Four of these stand under the motors of a 94 g toy quadcopter, grip the table and soften landings, down to a fall of 1 m, which brings about 0.23 J for each foot. Such a fall ends on two hard skids under the belly, 2.2 mm above the floor, so feet, arms and skids share it. Each goes by hand onto a hard round spigot 7.8 mm across with a 5.8 mm bore, which points down from a flat shoulder 12 mm across; with the floor as datum, the shoulder is at 6.7 mm and the spigot's end at 2 mm. It must not drop off in flight, and 400,000 are needed a year.

Softness does two jobs here: it cushions the landing, and it lets the foot hold by stretch alone. I choose a moulded thermoplastic elastomer (TPE).

The bore is 7.4 mm, so it stretches by 0.4/7.4 = 5% on the 7.8 mm spigot. A 0.3 mm lead-in at the mouth helps the fitter start it. The rim, 10.8 mm across, sits against the shoulder and carries the first load up the wall, which is 1.7 mm thick there and 1.3 mm near the sole.

The sole is 1.7 mm thick and stops 0.3 mm short of the spigot's end. In a hard landing the wall squashes first, and then the sole is pressed against the spigot's ring-shaped end. This softens a normal landing, but it can't take the 0.23 J of a 1 m fall. With a soft TPE of about 3.5 MPa modulus and 1 mm of squash, the wall (40 mm², 5 mm high) pushes back with 3.5 × 40 × 1/5 = 28 N and takes 0.014 J. The sole, squeezed by 0.7 mm under at most 21 mm² of spigot, adds 3.5 × 21 × 0.7/1.7 = 30 N and 0.011 J. That is 0.025 J in all, about a tenth, so the arms and the skids must be strong enough for the other 0.2 J per foot. The outside narrows to 9.4 mm towards the floor, with a 0.8 mm radius at the edge, so the foot leaves the mould easily.

The part in OpenSCAD (millimetres):

```openscad
// Foot.

$fn = 96;

COLLAR_Z = 6.7;
SPIGOT_Z = 2;
SPIGOT_R = 3.9;
FOOT_R = 5.4;
FOOT_SOLE_R = 4.7;
FOOT_TIGHT = 0.2;
SOLE_FILLET = 0.8;

bore = SPIGOT_R - FOOT_TIGHT;

// Rounded corner between the sole and the leaning outer wall
wall_angle = atan2(COLLAR_Z, FOOT_R - FOOT_SOLE_R);
fillet_x = FOOT_SOLE_R - SOLE_FILLET * tan(wall_angle / 2);
fillet_steps = 24;
sole_corner = [
    for (i = [0 : fillet_steps])
        let (a = -90 + wall_angle * i / fillet_steps)
            [fillet_x + SOLE_FILLET * cos(a), SOLE_FILLET + SOLE_FILLET * sin(a)]
];

module half() {
    polygon(concat(
        [[0, 0]],
        sole_corner,
        [
            [FOOT_R, COLLAR_Z],
            [bore + 0.3, COLLAR_Z],
            [bore, COLLAR_Z - 0.3],
            [bore - 0.05, SPIGOT_Z + 0.2],
            [bore - 0.5, SPIGOT_Z - 0.3],
            [0, SPIGOT_Z - 0.3]
        ]
    ));
}

module foot() {
    rotate_extrude() half();
}

foot();
```
